- Shuts off the electronics in the rear left corner of an open steel tray, where a trolley runs in dust.
- Datum: inner faces of the tray's left and rear walls, and its floor. The floor bends up into the left wall with a 3 mm inside radius.
- Circuit boards reach 89 mm forward of the rear wall; a mains inlet reaches 374 mm from the left wall, and an earth terminal on the rear wall 388 mm.
- The trolley comes to 119 mm from the rear wall. A 25 mm finger gap must remain.
- An actuator's side stands 401 mm from the left wall, and the end of its rear pin 395.6 mm.
- The tray's cover lies 120 mm above the floor. The tray's left wall ends 42 mm above the floor; from there up the cover's skirt closes the side, 3 mm farther out.
- Two 6 mm leads go forward at 198 mm from the left, 37 mm up. One 5 mm lead goes right at 64 mm from the rear, 43 mm up. Both places take grommets for 20 mm holes.
- No load but handling; 50 a year.

The wall has to thread two narrow gaps. Forward, it must lie between 89 mm, where the boards end, and 94 mm, where the finger gap begins; its front face is at 93. To the right its outer face is at 393 mm, between the earth terminal and the end of the actuator's pin: it clears the one by 3.5 mm and the other by 2.6 mm.

One L-shaped sheet does this: 1.5 mm DC01, laser-cut with both grommet holes and bent once. Two separate walls would need another weld at the corner. Thin sheet is enough, because nothing bears on it and it is welded into the tray.

It is 119 mm high, 1 mm below the cover, so that the cover rests on its own edges and not on this wall. A straight left end, clear of the bend in the floor, would stop 3 mm short of the tray's side. From 42 mm up, where the cover's skirt takes over from the tray's side, that slit would be 6 mm wide. It would keep out fingers, but not chips, which can short the boards. The left end therefore follows the tray and the skirt. It slants outward over the bend, stands 1 mm from the tray's side from 3 mm above the floor, and steps out to 1 mm from the skirt at 43 mm. Its top corner is rounded to 1 mm, to clear the cover's bend by 1 mm too. That leaves slits of 1 mm, and 1.3 mm at the bend in the floor, which let in little but fine dust. Chips also get in through the grommets, whose open 13 mm bores leave up to 8 mm beside a 5 mm lead. Both must therefore be replaced by grommets with a closed membrane, pierced to fit the leads. The model shows only their holes.

The model, in FreeCAD:

```python
"""Bay wall. X points right, Y to the rear and Z up; the tray's left inner face is at x = -223, its rear inner face at y = -151 and its floor at z = 3."""

import FreeCAD as App
import Part
from FreeCAD import Vector

tray_w = 452
tray_y = (-1215, -148)
tray_t = 3
tray_side = 45
tray_h = 125
ledge_t = 2
hatch_y = -244
bay_x = 170
bay_t = 1.5
bay_gap = 1  # from the left end to the tray's side and the cover's skirt
X, Y, Z = Vector(1, 0, 0), Vector(0, 1, 0), Vector(0, 0, 1)

bay_grommets = [(Vector(-25, hatch_y, 40), -Y), (Vector(bay_x, -215, 46), X)]  # their grommets must have closed membranes, against chips


def bore(shape, places, d, depth):
    """Holes from each spot into the sheet, against the way it faces."""
    return shape.cut([Part.makeCylinder(d / 2, depth, spot, -way) for spot, way in places])


def outline(corners):
    """A face through corners."""
    return Part.Face(Part.makePolygon(corners + corners[:1]))


def rounded(shape, middle, r):
    """Fillets the edge that has its middle there."""
    return shape.makeFillet(r, [e for e in shape.Edges if e.CenterOfMass.distanceToPoint(middle) < 0.001])


root, skirt = 2 * tray_t - tray_w / 2, bay_gap - tray_w / 2
side, step, top = skirt + tray_t, tray_side + bay_gap, tray_h - ledge_t - 1
rear = tray_y[1] - tray_t

# The sheet, bent to the inside radius bay_t
wall = outline([
    Vector(root, hatch_y, tray_t),
    Vector(bay_x, hatch_y, tray_t),
    Vector(bay_x, rear, tray_t),
    Vector(bay_x - bay_t, rear, tray_t),
    Vector(bay_x - bay_t, hatch_y + bay_t, tray_t),
    Vector(root, hatch_y + bay_t, tray_t),
]).extrude(Z * (top - tray_t))
mid_z = (tray_t + top) / 2
wall = rounded(wall, Vector(bay_x - bay_t, hatch_y + bay_t, mid_z), bay_t)
wall = rounded(wall, Vector(bay_x, hatch_y, mid_z), 2 * bay_t)

# The left end slants over the tray's bend, and steps out above the tray's side to the cover's skirt
end = outline([
    Vector(root, hatch_y, tray_t),
    Vector(root, hatch_y, top),
    Vector(skirt, hatch_y, top),
    Vector(skirt, hatch_y, step),
    Vector(side, hatch_y, step),
    Vector(side, hatch_y, 2 * tray_t),
]).extrude(Y * bay_t)
end = rounded(end, Vector(skirt, hatch_y + bay_t / 2, top), ledge_t - bay_gap)

wall = wall.fuse(end).removeSplitter()
result = bore(wall, bay_grommets, 20, bay_t)
Part.show(result)
```
